Needed: 2,000 housings a year for a bench pump, over its motor and 100 V mains parts, with the controls on top. Coordinates in mm: x from centre, y back from the pump head's face, z above the bench.

- Chassis, closing bottom and rear: sides at x ±61.7 at z 4, leaning in 1°; M4 nuts each side at y/z 85.5/12, 235.5/12, 252.5/108.5.
- Foam strip, 4 thick, against the rear panel's inner face at y 259.
- Control board's upper face at z 138.2: screws at x ±40, y 92, 136, 182.
- Key stems, 3.5 across: x/y −22.5/105, 14/114.5, and four at x ±11, y ±11 from the latter.
- Display pane 70 × 30 × 1 at y 155.5, under a 0.28 keypad film, 84 × 90 at y 136.5, with a 62 × 22 opening.
- Head support through the front: 76.6 wide, z 37.5 to 88, plus 6.6 radii round x ±31.7, z 89.
- Ethanol drips on the controls.
- People lift the 3.1 kg pump by it.

Mains parts sit inside, so the material is flame-retardant ABS. It is injection moulded with 3 mm walls. The width follows from the chassis: 2 × (61.7 + 0.3 play + 3) = 130 mm. The sides have 1° of draft, which matches the chassis's lean. The case is open below and behind for the core; slides form the front window and the screw holes.

A recess 0.3 mm deep takes the keypad film flush. The pane lies 1 mm deeper on a 4.2 mm ledge, and the film laps its edge by 4 mm, which keeps drops out. The key holes are 9 mm wide and leave 2.75 mm round the stems.

Six bosses under the top carry the board. A rib, 1.8 mm at its root, backs the foam, which the rear panel squeezes from 4 to 2.8 mm.

Shared evenly, lifting puts 3.1 × 9.81 / 6 = 5 N on each side screw. Their countersinks leave 1 mm of wall. Ethanol may craze the ABS where it is stressed, which is to be tested.

The model, in CadQuery:

```python
"""Case."""

import cadquery as cq
from math import radians, tan

AXIS = 59  # the shaft above the bench
DRAFT = 1
WALL, RIM_Z, TOP = 3, 3, 149
FLANK_X, FLANK_TOP, FLANK_Y = 65, 124, (67.5, 83)  # half width at the rim; y of the front edge at the rim and at the top
TAIL = [(250, RIM_Z), (266, 40), (262, FLANK_TOP)]  # rear edge of the flanks
BODY_X, BODY_TOP, BODY_Y = 63, 146, (45, 71)
HUMP_X, HUMP_Y = 55, (168, 200, 251)  # the top narrows between the first two, and ends at the third
CONSOLE_X, CONSOLE_Y, CONSOLE_END = 55, (43.5, 67), 192
NOSE_X, NOSE_Y, NOSE_TOP = 53, 41.5, 116.5
CASE_SCREWS = [(85.5, 12), (235.5, 12), (252.5, 108.5)]
KEYPAD, KEYPAD_Y, KEYPAD_R, KEYPAD_SINK = (84, 90), 136.5, 10, 0.3
EMBOSS = 0.5
WINDOW = (62, 22)
WINDOW_Y = 155.5
PANE = (70, 30, 1)
MENU_KEY = (-22.5, 105)
CLUSTER = (14, 114.5)
KEYS = [MENU_KEY, CLUSTER] + [(CLUSTER[0] + i * 11, CLUSTER[1] + j * 11) for j in (1, -1) for i in (-1, 1)]
BOARD_Y = 137
KEY_H = 11
KEY_TOP = TOP - KEYPAD_SINK + EMBOSS  # the stems touch the embossed keys from below
BOARD_TOP = KEY_TOP - KEY_H
BOARD_HOLES = [(x, y) for y in (-45, -1, 45) for x in (-40, 40)]
SHEET = 2
PANEL_Y = 261
SEAL, SEAL_SQUEEZE = (110, 4, 8), 1.2  # foam strip between the roof and the rear panel
SEAL_AT = (0, PANEL_Y - SHEET + SEAL_SQUEEZE - SEAL[1] / 2, FLANK_TOP - WALL)
SUPPORT_X = 38.3
SUPPORT_FOOT = -21.5
LOBES = [(-31.7, 30), (31.7, 30)]


def outline(*corners):
    """A polygon; a third number rounds that corner."""
    shape = cq.Sketch().polygon([c[:2] for c in (*corners, corners[0])])
    for x, y, *radius in corners:
        if radius:
            shape = shape.vertices(cq.selectors.NearestToPointSelector((x, y, 0))).fillet(radius[0]).reset()
    return shape


def mirrored(*corners):
    """The same, from its right half."""
    return outline(*corners, *[(-x, *rest) for x, *rest in reversed(corners)])


def drafted(shape, z0, z1):
    """A flat shape, extruded from z0 to z1 and narrowing on the way."""
    return cq.Workplane("XY", origin=(0, 0, z0)).placeSketch(shape).extrude(z1 - z0, taper=DRAFT)


def across(side):
    """A side view, extruded over the whole width of the case."""
    return cq.Workplane("YZ", origin=(-80, 0, 0)).placeSketch(side).extrude(160)


def flank(z):
    """Half width of the case at height z."""
    return FLANK_X - (z - RIM_Z) * tan(radians(DRAFT))


def tier(plan, front, top, radius, inset):
    """One tier of the case: a drafted plan under a leaning front and a flat top, with softened edges."""
    lean = (front[1] - front[0]) / (top - RIM_Z)
    side = outline(
        (front[0] + inset - 2 * lean, RIM_Z - 2),
        (300, RIM_Z - 2),
        (300, top - inset),
        (front[1] + inset * (1 - lean), top - inset, radius - inset),
    )
    block = drafted(plan, RIM_Z, TOP + 1).intersect(across(side))
    if not inset:
        right, left = (cq.selectors.NearestToPointSelector((x, 0, AXIS)) for x in (200, -200))
        block = block.edges(right + left).fillet(1.5)
    return block


def flank_side():
    return outline((0, RIM_Z), (*TAIL[0], 8), TAIL[1], TAIL[2], (TAIL[2][0], TOP), (0, TOP))


def case_form(inset):
    """The outside of the case; with an inset, the room in it."""
    flanks, body, hump, console, nose = (x - inset for x in (FLANK_X, BODY_X, HUMP_X, CONSOLE_X, NOSE_X))
    form = drafted(mirrored((nose, NOSE_Y + inset), (nose, 75)), RIM_Z, NOSE_TOP - inset)
    form = form.faces(">Z").edges("<X or >X").fillet(9 - inset)
    if not inset:
        form = form.faces(">Z").edges("<Y").fillet(1.5)
    console_plan = mirrored((console, 30), (console, CONSOLE_END - inset, 17 - inset))
    body_plan = mirrored(
        (body, 30), (body, HUMP_Y[0], 60), (hump, HUMP_Y[1], 60), (hump, HUMP_Y[2] - inset, 9 - inset)
    )
    flank_plan = mirrored((flanks, 30), (flanks, 280))
    return (
        form.union(tier(console_plan, CONSOLE_Y, TOP, 14, inset))
        .union(tier(body_plan, BODY_Y, BODY_TOP, 12, inset))
        .union(tier(flank_plan, FLANK_Y, FLANK_TOP, 14, inset))
        .intersect(across(flank_side()))
    )


def support_outline(grow=0):
    return (
        mirrored((SUPPORT_X + grow, SUPPORT_FOOT - grow, 2), (SUPPORT_X + grow, LOBES[0][1] - 1 + grow / 2))
        .push(LOBES)
        .circle(SUPPORT_X - LOBES[1][0] + grow)
        .reset()
        .clean()
    )


case = case_form(0).cut(case_form(WALL))

# board bosses
board = cq.Workplane("XY", origin=(0, BOARD_Y, BOARD_TOP)).pushPoints(BOARD_HOLES)
boss = cq.Solid.makeCone(3, 3.15, TOP - 2 - BOARD_TOP)
case = case.union(board.eachpoint(lambda loc: boss.moved(loc), useLocalCoordinates=True))
case = case.cut(board.circle(1.15).extrude(7.5))

# rib in front of the roof seal
y, z = SEAL_AT[1] - SEAL[1] / 2, SEAL_AT[2]
case = case.union(
    cq.Workplane("YZ", origin=(-SEAL[0] / 2, 0, 0))
    .polyline([(y, z + 1), (y - 1.8, z + 1), (y - 1.5, z - SEAL[2]), (y, z - SEAL[2])])
    .close()
    .extrude(SEAL[0])
)

# keypad, window and keys
case = case.cut(
    cq.Workplane("XY", origin=(0, KEYPAD_Y, TOP))
    .rect(KEYPAD[0] + 0.6, KEYPAD[1] + 0.6)
    .extrude(-KEYPAD_SINK)
    .edges("|Z")
    .fillet(KEYPAD_R + 0.3)
)
window = cq.Workplane("XY", origin=(0, WINDOW_Y, TOP))
case = case.cut(window.rect(PANE[0] + 0.4, PANE[1] + 0.4).extrude(-(KEYPAD_SINK + PANE[2])))
case = case.cut(window.rect(*WINDOW).extrude(-WALL))
case = case.cut(cq.Workplane("XY", origin=(0, 0, TOP)).pushPoints(KEYS).circle(4.5).extrude(-WALL))

# opening for the support
case = case.cut(
    cq.Workplane("XZ", origin=(0, NOSE_Y, AXIS)).placeSketch(support_outline(1.6)).extrude(-2 * WALL)
)

# countersunk case screws
screw = (
    cq.Workplane("XY")
    .polyline([(-WALL - 0.5, 0), (-WALL - 0.5, 2.25), (2.25 - 4.3, 2.25), (0, 4.3), (1, 4.3), (1, 0)])
    .close()
    .revolve(360, (0, 0, 0), (1, 0, 0))
)
for y, z in CASE_SCREWS:
    hole = screw.translate((flank(z) + 0.06, y, z))
    case = case.cut(hole).cut(hole.mirror("YZ"))

result = case
```
